- This is the front end of a hollow shaft in a robot wrist. It joins a tube to a mitre gear while a second shaft turns inside it.
- Datum: its rear face, with positions measured forward.
- Tube: a Ø18.04 end, 19 mm long, with a 16 mm bore.
- Inner shaft: Ø8. The stub houses its bearing, 8 × 16 × 5, and a lip seal, 8 × 14 × 4, which holds back the gears' grease.
- Around the first 43 mm there is a Ø21 bore.
- A 20 × 28 × 4 seal wipes it at 48 mm.
- A 12 × 28 × 8 ball bearing sits from 60.5 to 68.5 mm, and a gear with a 12 P7 bore from there to 80 mm.
- Duty: 1.8 N·m peak, 6,000 rpm.
- 300 a year.

The seal sets the material. On Ø20 at 6,000 rpm its lip runs at 6.3 m/s, so the track from 42 to 54 mm is induction hardened to 55 HRC and plunge ground. I turn the stub from 42CrMo4, which hardens well.

At the rear, a Ø18 socket, 18 mm deep, takes the tube with 0.04 mm of interference. Next come the small bearing's seat, a press fit, and the Ø14 seal seat. From 28 mm on, a Ø9 bore leaves 0.5 mm round the inner shaft.

Outside, Ø20 gives 0.5 mm of air in the Ø21 bore. A Ø16 neck forms the shoulder for the front bearing's inner ring. The last 19.5 mm is Ø12, ground to k5, for bearing and gear. The gear is shrunk on, since the 1.5 mm wall leaves no depth for a key. Torsion there is only about 8 MPa.

The part in CadQuery (millimetres):

```python
"""Bend stub."""

import cadquery as cq

BEARINGS = {"6812": (60, 78, 10), "6810": (50, 65, 7), "6806": (30, 42, 7), "6803": (17, 26, 5), "6001": (12, 28, 8), "698": (8, 19, 6), "688": (8, 16, 5), "MR128": (8, 12, 3.5)}
SEAT = {size: d - 0.01 for size, (_, d, _) in BEARINGS.items()}  # M7, for the outer rings
ROD_SEAL = (8, 14, 4)
GEAR_SEAT_D, GEAR_SEAT_L = 12, 19.5
BEND_STUB_L = 80
BEND_STUB_IN = 18
BEND_STUB_D = 20
BEND_SOCKET = 18
STUB_BEARING_END = BEND_STUB_IN + BEARINGS["688"][2]
STUB_SEAL_END = STUB_BEARING_END + 1 + ROD_SEAL[2]
STUB_TRACK = (42, 54)
BEND_STUB = [
    (BEND_SOCKET / 2, 0.3), (BEND_SOCKET / 2 + 0.3, 0),
    (BEND_STUB_D / 2 - 0.5, 0), (BEND_STUB_D / 2, 0.5),
    (BEND_STUB_D / 2, STUB_TRACK[1] - 1), (BEND_STUB_D / 2 - 1, STUB_TRACK[1]),
    (16 / 2, STUB_TRACK[1]), (16 / 2, BEND_STUB_L - GEAR_SEAT_L),
    (GEAR_SEAT_D / 2, BEND_STUB_L - GEAR_SEAT_L),
    (GEAR_SEAT_D / 2, BEND_STUB_L - 0.4), (GEAR_SEAT_D / 2 - 0.4, BEND_STUB_L),
    (9 / 2, BEND_STUB_L), (9 / 2, STUB_SEAL_END),
    (ROD_SEAL[1] / 2, STUB_SEAL_END),
    (ROD_SEAL[1] / 2, STUB_BEARING_END + 0.3), (ROD_SEAL[1] / 2 + 0.3, STUB_BEARING_END),
    (SEAT["688"] / 2, STUB_BEARING_END), (SEAT["688"] / 2, BEND_STUB_IN),
    (BEND_SOCKET / 2, BEND_STUB_IN),
]

track_corner = cq.selectors.BoxSelector(
    (-8.5, -8.5, STUB_TRACK[1] - 0.1), (8.5, 8.5, STUB_TRACK[1] + 0.1), boundingbox=True
)

result = (
    cq.Workplane("XZ")
    .polyline(BEND_STUB)
    .close()
    .revolve(360, (0, 0, 0), (0, 1, 0))
    .edges(track_corner)
    .fillet(0.5)
)
```
